Two arm roots meet at the tail of a drone, and one piece is to tie their tops together under the screws that hold them. The tops are flat and slope up outward from a valley on the centreline, 12.4° each.

Measure from a point on the valley line: first outward along the slope, then aft. On each side M3 screws, with heads 5.5 mm across, stand at (20.0, -4.0), (29.2, -18.2), (36.7, 6.9) and (46.0, -7.3) mm. At full lift each of the outer two pulls with 420 N. The roots rest on saddles in the casting below, into which the screws go.

A boss on the centreline begins 11.4 mm aft of the datum and must stay clear. The place is inside the body but can be damp. Make it for 20,000 aircraft a year, one in each.

A flat plate can't lie on two faces that slope 12.4° each way; it would touch at their outer edges and bend as the screws were tightened. So the plate is bent once on the centreline, by 24.8° in all, and each wing lies flat on its root.

It is 1.5 mm aluminium 5052-H32, which takes the bend at an inside radius of one thickness and is anodised against damp. At this volume a tool that pierces the eight holes and blanks the outline in one stroke pays, and it keeps the hole pattern true. The holes are 3.2 mm. Under a screw head that leaves 15.7 mm², so 420 N presses with 27 MPa, well within the alloy.

The outline follows the screws. Its rear edge at the centreline stops 4 mm aft of the datum, about 7 mm short of the boss.

The model, in build123d:

```python
"""Rear bridge. Bent to lie on both rear tangs"""

import math
from build123d import *

FRONT_MOTOR, REAR_MOTOR = (366, -290), (315, 291)
FRONT_SWEEP, REAR_SWEEP = 30, 35
FRONT_REACH, REAR_REACH = 310, 289  # hinge to motor
REAR_SKEW = 22  # the rear hinges are rolled, so that these arms fold over the front ones
FRONT_STUB = 58
REAR_STUB = 30
TANG_H = 17
BRIDGE_T = 1.5


def place(at, out=(0, 0, 1), x=None):
    return Location(Plane(at, x_dir=x, z_dir=out))


def point(frame, x=0, y=0, z=0):
    return [round(v, 4) for v in (frame * Pos(x, y, z)).position]


def way(frame, x=0, y=0, z=0):
    return [round(v, 6) for v in (frame * Pos(x, y, z)).position - frame.position]


def slope(angle):
    return math.tan(math.radians(angle))


BOTH = (1, -1)
HERE, FLIP = Location(), Rot(X=180)
SIDES = (1, -1, -1, 1)
HEADINGS = (-FRONT_SWEEP, 180 + FRONT_SWEEP, 180 - REAR_SWEEP, REAR_SWEEP)
REACHES = (FRONT_REACH, FRONT_REACH, REAR_REACH, REAR_REACH)
STUBS = (FRONT_STUB, FRONT_STUB, REAR_STUB, REAR_STUB)
TIP_SEATS = [Pos(s * x, y) * Rot(Z=h) for s, (x, y), h in zip(SIDES, (FRONT_MOTOR, FRONT_MOTOR, REAR_MOTOR, REAR_MOTOR), HEADINGS)]
ROOT_SEATS = [t * Pos(-r, 0, 0) * Rot(X=a) for t, r, a in zip(TIP_SEATS, REACHES, (0, 0, REAR_SKEW, -REAR_SKEW))]
SEAMS = [r * Pos(-s, 0, 0) for r, s in zip(ROOT_SEATS, STUBS)]
TANG_SCREWS = [Pos(x, s * 8.5, TANG_H / 2) for x in (-14, -34) for s in BOTH]
REAR_UP = Vector(way(SEAMS[3], z=1))
REAR_BRIDGE = place((0, 100, (Vector(point(SEAMS[3], z=TANG_H / 2)) - (0, 100, 0)).dot(REAR_UP) / REAR_UP.Z), (0, REAR_UP.Y, REAR_UP.Z), (1, 0, 0))  # y runs where the tangs' tops meet
REAR_BRIDGE_RISE = math.degrees(math.asin(-REAR_UP.X))


def outline(corners, inset=0):
    """A sketch through corners (x, y) or (x, y, radius), drawn in by inset."""
    spots = [Vector(c[0], c[1]) for c in corners]
    hand = math.copysign(1, sum(a.cross(b).Z for a, b in zip(spots, spots[1:] + spots[:1])))
    turns = []
    for k, corner in enumerate(corners):
        a, b = (spots[k] - spots[k - 1]).normalized(), (spots[(k + 1) % len(spots)] - spots[k]).normalized()
        at = spots[k] + Vector(-a.Y - b.Y, a.X + b.X) * (hand * inset / (1 + a.dot(b)))
        if len(corner) < 3:
            turns.append([at])
            continue
        radius, half = max(corner[2] - inset * hand * math.copysign(1, a.cross(b).Z), 0.3), math.acos(a.dot(b)) / 2
        run = radius * math.tan(half)
        turns.append([at - a * run, at + (b - a).normalized() * (radius / math.cos(half) - radius), at + b * run])
    edges = []
    for turn, following in zip(turns, turns[1:] + turns[:1]):
        if len(turn) == 3:
            edges.append(Edge.make_three_point_arc(*turn))
        edges.append(Edge.make_line(turn[-1], following[0]))
    return Face(Wire(edges))


def box(x0, x1, y0, y1, *radius):
    return [(x0, y0, *radius), (x1, y0, *radius), (x1, y1, *radius), (x0, y1, *radius)]


SIDEWAYS = Location(Plane.YZ)  # sketch in y and z, built along x


def blend(sections, on=HERE, mode=Mode.ADD):
    """A ruled loft through (corners, height, inset)."""
    return loft([on * Pos(0, 0, z) * outline(corners, inset) for corners, z, inset in sections], ruled=True, mode=mode)


def stepped(corners, levels, on=HERE, mode=Mode.ADD):
    """One outline at several (height, inset): drafted walls with broken edges."""
    return blend([(corners, z, inset) for z, inset in levels], on, mode)


def pad(corners, start, end, draft=0, inset=0, on=HERE, mode=Mode.ADD):
    """An extrusion that narrows toward its end by the draft."""
    if draft:
        return stepped(corners, [(start, inset), (end, inset + abs(end - start) * slope(draft))], on, mode)
    return extrude(on * Pos(0, 0, start) * outline(corners, inset), end - start, dir=Plane(on).z_dir, mode=mode)


def peg(on, d, start, end, draft=0):
    plane = Plane(on * Pos(0, 0, start) * (HERE if end > start else FLIP))
    length = abs(end - start)
    return Solid.make_cone(d / 2, d / 2 - length * slope(draft), length, plane) if draft else Solid.make_cylinder(d / 2, length, plane)


def holes(places, d, start, end, draft=0):
    add([peg(on, d, start, end, draft) for on in places], mode=Mode.SUBTRACT)


WING = Rot(Y=-REAR_BRIDGE_RISE)
REAR_WING = [(30.5, -22.2, 4), (51.5, -8.5, 4), (38, 12.5, 4), (25, 4, 10)]
REAR_WING_HOLES = [(3.2, *point((REAR_BRIDGE * WING).inverse() * SEAMS[3] * on)[:2]) for on in TANG_SCREWS]
WING_FROM = 2 * BRIDGE_T * slope(REAR_BRIDGE_RISE)  # the bend's inside radius is one thickness

front, back = REAR_WING[0][1], REAR_WING[-1][1]
with BuildPart() as bridge:
    pad([(WING_FROM, front), *REAR_WING, (WING_FROM, back)], 0, BRIDGE_T, on=WING)
    for d, x, y in REAR_WING_HOLES:
        holes([WING * Pos(x, y, 0)], d, -1, BRIDGE_T + 1)
    mirror(about=Plane.YZ)
    revolve(WING * Pos(WING_FROM, 0, 0) * SIDEWAYS * outline(box(front, back, 0, BRIDGE_T)), Axis((WING * Pos(WING_FROM, 0, 2 * BRIDGE_T)).position, (0, 1, 0)), 2 * REAR_BRIDGE_RISE)

result = bridge.part
```
